- Needed: a five-inch (127 mm) propeller for a racing quadcopter that lifts when turned anticlockwise, seen from above.
- It sits on a motor seat 11 mm across, z = 0, with twelve radial V-grooves 0.3 mm deep that the hub beds into. The motor's bell round the seat lies 2.9 mm or more lower. A ground 5 mm shank centres it up to z = 4.7, and an M5 thread runs from there to z = 15.3.
- A lock nut with a 10.6 mm flange clamps it. The nut is 7 mm high and needs a full thread showing above it.
- The next rotor's axis is 134.6 mm away, with the same size of propeller. The nearest fixed post is 68.3 mm from this axis. A deck lies 12.8 mm above the seat.
- It should give about 9 N from 0.11 N m with the craft standing still, and runs at up to 26,000 rpm.
- It hits grass and gates often, and should bend rather than shatter.
- 4,000 a year, without spares.

Frequent strikes decide the material: polycarbonate is tough and bends a long way before it breaks. Injection moulding gives the twisted blades in one shot.

Three blades share the thrust at about 3 N each. They sweep 127.2 mm, which leaves 7.4 mm to the next disc and 4.7 mm to the post. Seen from above, a blade is widest near mid-span, at about 15.6 mm. The pitch is roughly 83 mm over much of the outer half. Thickness, measured upright near the middle of the blade's width, falls from about 3.1 mm at the root to 1.05 mm at the tip, where bending is least. The edges stay 0.6 mm thick so that the mould fills.

The hub is 13.4 mm across and 7 mm high, so the nut ends at z = 14 with a full thread above it. Six small cores from below thin the heavy section between bore and rim. The bore is reamed to 5 mm after moulding, because a moulded hole would not centre well enough for this speed. Thrust and life are still to be tested.

The model, in build123d:

```python
"""Propeller CCW."""

from build123d import *

LEAD_IN = 0.3
SHAFT_D = 5
BLADES, HUB_D, HUB_H = 3, 13.4, 7
HUB_CORES = (4.6, 1.6, 4.5)  # radius, diameter, depth of six lightening holes
EDGE_T = 0.6  # the blade's edges are left blunt so that they fill
BLADE = [  # radius; leading edge y, z; trailing edge y, z; thickness
    (5, 4.1, 4.2, -4.1, 0.8, 2.7), (11, 5.7, 5.2, -5.8, -0.5, 2.3), (17, 6.9, 5.9, -7.2, -1.3, 2.0), (23, 7.6, 6.0, -7.7, -1.3, 1.8),
    (29, 7.9, 5.9, -7.7, -0.8, 1.7), (35, 7.9, 5.6, -7.4, -0.1, 1.6), (41, 7.5, 5.2, -6.9, 0.5, 1.6), (47, 6.9, 4.7, -6.1, 1.0, 1.5),
    (53, 5.9, 4.1, -5.0, 1.4, 1.5), (58, 4.7, 3.5, -3.9, 1.7, 1.4), (61.5, 3.2, 3.1, -3.3, 1.9, 1.3), (63.5, -0.6, 2.4, -3.4, 2.0, 1.0)]
UP = (Align.CENTER, Align.CENTER, Align.MIN)


def blade_section(row, hand):
    """A flat-bottomed aerofoil, thickest near the middle of its width; the row gives its thickness a third back from the leading edge."""
    r, y0, z0, y1, z1, thick = row
    y0, y1, edge = hand * y0, hand * y1, EDGE_T / 2
    with BuildSketch(Plane.YZ.offset(r)) as face:
        with BuildLine():
            Polyline((y0, z0 + edge), (y0, z0 - edge), (y1, z1 - edge), (y1, z1 + edge))
            Spline((y1, z1 + edge), (y0 + (y1 - y0) / 3, z0 + (z1 - z0) / 3 + thick - edge), (y0, z0 + edge))
        make_face()
    return face.sketch


hand = 1

with BuildPart() as blade:
    loft([blade_section(row, hand) for row in BLADE])
with BuildPart() as propeller:
    Cone(HUB_D / 2, HUB_D / 2 - 0.07, HUB_H, align=UP)
    fillet(propeller.edges().group_by(Axis.Z)[-1], 0.3)
    with PolarLocations(0, BLADES):
        add(blade.part)
    with Locations(Plane((0, 0, 0), z_dir=(0, 0, -1))):
        CounterSinkHole(SHAFT_D / 2, SHAFT_D / 2 + LEAD_IN, counter_sink_angle=90)  # reamed: it centres on the shaft's ground shank
    with PolarLocations(HUB_CORES[0], 2 * BLADES, 30):
        Cone(HUB_CORES[1] / 2, HUB_CORES[1] / 2 - 0.08, HUB_CORES[2], align=UP, mode=Mode.SUBTRACT)

result = propeller.part
```
